At the top of a simulator leg, this piece joins the hollow rod to the block of a universal joint. The rod is 45 mm outside with an M35 x 1.5 thread, 18 mm deep, in its end; the block's seat lies 4 mm above that end and has an M20 x 1.5 thread right through its 46 mm. The leg pushes and pulls with up to 4 kN, and its ball screw adds 6.4 N m of torque that reverses all day, so both joints are tightened to 120 N m with locking compound. Fitters need to hold the piece with a spanner while they do it. The rod has two spanner flats of its own, 41 mm apart, from 3 to 15 mm below its end. Yearly need: 240.

Reversing torque is what would loosen this joint, so both threads are drawn hard against shoulders. 120 N m is nearly twenty times the working torque.

The plug is turned from C45 and nickel plated. Between its threads stands a 45 mm flange, 4 mm thick, which seats on the rod below and the block above and sets their distance. Two flats, 41 mm apart, are milled on it for the spanner that turns the plug into the rod. Once the block is on, only a spanner thinner than 4 mm would reach them, and an ordinary one is several times thicker. The block is therefore tightened with a spanner on the rod's flats. These are 12 mm high, so it must be a slim one, less than 12 mm thick; the torque then passes through the lower thread in the direction that tightens it.

The lower thread is 18 mm long, to suit the rod. The M20 stud is 30 mm long, about one and a half diameters, and stays inside the block. Tightening stretches it with roughly 30 kN, or 123 MPa on the 17.6 mm relief behind the thread. The leg's 4 kN is far below that preload, so the shoulder stays closed in both directions.

CAD program (CadQuery, mm):

```python
"""Rod plug. z runs up the leg from its lower joint: the rod ends at z = 700, and the block's seat is at z = 704."""

import math
import cadquery as cq

BOTH = (1, -1)

ROD_D = 45
ROD_Z = (234, 700)
PLUG_THREAD = 35
STUD_THREAD = 20
BLOCK_Z = (704, 750)
THREADED = 18  # length of the large threads
SPANNER_FLATS = 41


def male(d, tip, shoulder):
    """A fine thread from its tip to a shoulder: lead-in, crest and relief."""
    s, root = math.copysign(1, shoulder - tip), d - 2.4
    return [(root, tip), (d, tip + s * 1.2), (d, shoulder - s * 3), (root, shoulder - s * 3), (root, shoulder)]


ROD_PLUG = [
    (0, ROD_Z[1] - THREADED),
    *male(PLUG_THREAD, ROD_Z[1] - THREADED, ROD_Z[1]),
    (ROD_D, ROD_Z[1]),
    (ROD_D, BLOCK_Z[0]),
    *male(STUD_THREAD, BLOCK_Z[0] + 30, BLOCK_Z[0])[::-1],
    (0, BLOCK_Z[0] + 30),
]

spanner_flats = (
    cq.Workplane("XY", origin=(0, 0, ROD_Z[1]))
    .pushPoints([(0, s * (SPANNER_FLATS + ROD_D) / 2) for s in BOTH])
    .rect(2 * ROD_D, ROD_D)
    .extrude(BLOCK_Z[0] - ROD_Z[1])
)

plug = (
    cq.Workplane("XZ")
    .polyline([(d / 2, z) for d, z in ROD_PLUG])
    .close()
    .revolve(360, (0, 0, 0), (0, 1, 0))
    .cut(spanner_flats)
)

result = plug
```
